- Wheel body of a small indoor robot, pushed on by hand. Datum: wheel axis at the tyre's mid-plane, z outboard; mm.
- Gearbox shaft: 5.4 across with flats 3.7 apart, from a shoulder at z -17.1 to its tip at z -9.2.
- Tyre: 65 outside, 26 wide, hollow and open at its bore. Two beads, 2.2 wide and 47.9 across unstretched, sit at z -9.8 to -7.6 and 8.8 to 11. Outside the beads it opens to 52.
- Fixed screw heads reach z -12.8, up to 25.1 from the axis.
- Loads: 0.078 N m rated, 0.265 stalled; 50 N radial when the robot is leaned on at its middle.
- 20,000 a year.

The wheel has to drive through two flats, stay on without a screw and hold a hollow tyre. An ABS moulding does all three, with two slides to form the tyre's bed.

The socket starts at 5.5 mm across and 3.8 mm over the flats, so the shaft enters easily. Its draft then narrows it until it wedges, and four crush ribs stand 0.1 mm into the shaft for grip. It is 8.1 mm deep, so the hub meets the shaft's shoulder before the tip bottoms.

The bed is 49 mm across, between flanges of 52 mm. Two ribs, 1 mm high, trap each bead against its flange, because a hollow tyre could otherwise fold inward.

The inner edge stops at z -11.6, 1.2 mm from the screw heads. Five spokes, 2.5 mm thick, join rim to hub, and a web behind each one braces the hub down to z -6. That is 3.2 mm short of the shaft's tip, so round the shaft the hub carries the load alone: 50 N at 9.2 mm from the tip bends its 8.8 mm section to about 8 MPa, against some 40 at which ABS yields.

The model, in build123d:

```python
"""Rim."""

import math
from build123d import *

TRACK = 100
MOTOR_X = 22.4  # mid-plane of each gearbox
DRAFT = 0.6
SHAFT_D, SHAFT_FLATS, SHAFT_END = 5.4, 3.7, 18.4  # TT gearmotor shaft
JOURNAL_END = 10.5
RUN = 0.2
SLIP = 0.1
HUB_RIB, HUB_BITE = 0.4, 0.1  # V crush ribs in the wheel's socket, and how far each stands into the shaft
LEAD_IN = 0.3
RIM_D, BED_D, RIM_IN, RIM_OUT, FLANGE_T = 52, 49, -11.6, 12.8, 1.5
WELL_R, LIP_R, MOUTH_R, FLANGE_LEAN = 22.2, 23.6, 23.2, 0.3
SPOKES, SPOKE_TIP, SPOKE_FLARE, SPOKE_T, WINDOW_R = 5, 6, 15, 2.5, 5
FACE_Z = (10, 8.4)  # the spokes' face at the dish and at the rim
DISH_D, DISH_Z, CAP_D, CAP_Z = 15, 6, 8, 8.6
WHEEL_HUB_D, RIB_T, RIB_R, RIB_Z = 8.8, 1.3, 14, -6
BED_Z = (RIM_IN + FLANGE_T + FLANGE_LEAN, RIM_OUT - FLANGE_T - FLANGE_LEAN)
HUB_END = MOTOR_X + JOURNAL_END - TRACK / 2
BEAD_W = 2.2
BEAD_RIB = (1.2, 1)
BEAD_Z = (BED_Z[0] + BEAD_W, BED_Z[1] - BEAD_W)
SLOPE = math.tan(math.radians(DRAFT))


def pair(x, y):
    """A place and its mirror image across the x axis."""
    return [(x, y), (x, -y)]


def polar(radius, degrees):
    return radius * math.cos(math.radians(degrees)), radius * math.sin(math.radians(degrees))


def corners_at(sketch, points):
    return [v for v in sketch.vertices() if any(math.dist((v.X, v.Y), p) < 0.01 for p in points)]


def double_d(diameter, flats):
    with BuildSketch(mode=Mode.PRIVATE) as section:
        Circle(diameter / 2)
        Rectangle(2 * diameter, flats, mode=Mode.INTERSECT)
    return section.sketch


def grip_places(bite):
    """The tips of four ribs on the flats and flanks of a socket for the TT shaft, x outward."""
    return [Rot(0, 0, angle) * Pos((SHAFT_FLATS if angle % 180 else SHAFT_D) / 2 - bite, 0) for angle in range(0, 360, 90)]


def turned(points):
    """A solid of revolution about z from (radius, z) corners; a third number rounds that corner."""
    with BuildPart(mode=Mode.PRIVATE) as solid:
        with BuildSketch(Plane.XZ) as section:
            with BuildLine():
                Polyline(*[p[:2] for p in points], close=True)
            make_face()
            for p in points:
                if len(p) == 3:
                    fillet(corners_at(section, [p[:2]]), p[2])
        revolve(axis=Axis.Z)
    return solid.part


def spoke_window():
    """The opening between the spokes on +x and the next one."""
    step = 360 / SPOKES
    tip = (math.sqrt(WELL_R**2 - (SPOKE_TIP / 2) ** 2), SPOKE_TIP / 2)
    flare, middle = math.tan(math.radians(SPOKE_FLARE)), math.tan(math.radians(step / 2))
    x = (tip[1] + tip[0] * flare) / (middle + flare)
    apex, other = (x, x * middle), polar(WELL_R, step - math.degrees(math.atan2(tip[1], tip[0])))
    with BuildSketch(mode=Mode.PRIVATE) as window:
        with BuildLine():
            Polyline(other, apex, tip)
            ThreePointArc(tip, polar(WELL_R, step / 2), other)
        make_face()
        fillet(corners_at(window, [apex]), WINDOW_R)
    return window.sketch


hub, dish, bed, flange = WHEEL_HUB_D / 2, DISH_D / 2, BED_D / 2, RIM_D / 2
under, socket = DISH_Z - SPOKE_T + 0.5, MOTOR_X + SHAFT_END + RUN - TRACK / 2
with BuildPart() as ribs:
    with BuildSketch(Plane.XY.offset(FACE_Z[1])):
        with PolarLocations(RIB_R / 2 + 1, SPOKES):
            Rectangle(RIB_R, RIB_T + 2 * SLOPE * (FACE_Z[1] - RIB_Z))
    extrude(amount=RIB_Z - FACE_Z[1], taper=DRAFT)
    add(turned([(hub - 1, RIB_Z), (hub + 0.5, RIB_Z), (RIB_R, FACE_Z[1] - 1), (RIB_R, FACE_Z[1]), (dish + 1, FACE_Z[1]), (dish + 1, under + 1), (hub - 1, under + 1)]), mode=Mode.INTERSECT)
with BuildPart() as rim:
    add(turned([(0, CAP_Z), (CAP_D / 2, CAP_Z, 0.8), (CAP_D / 2 + RUN, DISH_Z), (dish - 0.5, DISH_Z, 0.8), (dish, FACE_Z[0], 0.6),
                (WELL_R, FACE_Z[1]), (WELL_R + RUN, RIM_OUT - 1.8), (LIP_R - LEAD_IN, RIM_OUT - 1.2), (LIP_R, RIM_OUT),
                (flange, RIM_OUT, 0.6), (flange, RIM_OUT - FLANGE_T), (bed, BED_Z[1]), (bed, BED_Z[0]),
                (flange, RIM_IN + FLANGE_T), (flange, RIM_IN), (MOUTH_R, RIM_IN, 0.8), (WELL_R, FACE_Z[1] - SPOKE_T),
                (dish + 2, FACE_Z[0] - SPOKE_T), (dish + 1.5, under, 1), (hub + LEAD_IN, under), (hub, HUB_END), (0, HUB_END)]))
    for z, inward in zip(BEAD_Z, (1, -1)):  # ribs that keep the tyre's beads against the flanges
        wide, high = BEAD_RIB
        add(turned([(bed, z), (bed + high, z + inward * FLANGE_LEAN), (bed + high, z + inward * (wide - FLANGE_LEAN)), (bed, z + inward * wide)]))
    with BuildSketch(Plane.XY.offset(under)):
        with PolarLocations(0, SPOKES):
            add(spoke_window())
    extrude(amount=RIM_OUT, mode=Mode.SUBTRACT)
    add(ribs.part)
    with BuildSketch(Plane.XY.offset(HUB_END)):  # socket for the TT shaft: its flats drive; its draft wedges, and its ribs grip even at the loose limit
        add(double_d(SHAFT_D + SLIP, SHAFT_FLATS + SLIP))
    extrude(amount=socket - HUB_END, taper=DRAFT, mode=Mode.SUBTRACT)
    chamfer(rim.faces().sort_by(Axis.Z)[0].inner_wires()[0].edges(), LEAD_IN)
    with BuildSketch(Plane.XY.offset(socket)):
        with Locations(*grip_places(HUB_BITE)):
            Polygon((0, 0), *pair(HUB_RIB, -1.5 * HUB_RIB), align=None)
    extrude(amount=HUB_END + 2 * LEAD_IN - socket)
    add(turned([(0, socket), (SHAFT_FLATS / 2 - RUN, socket), (SHAFT_FLATS / 2 - 2 * RUN, DISH_Z), (0, DISH_Z)]), mode=Mode.SUBTRACT)

result = rim.part
```
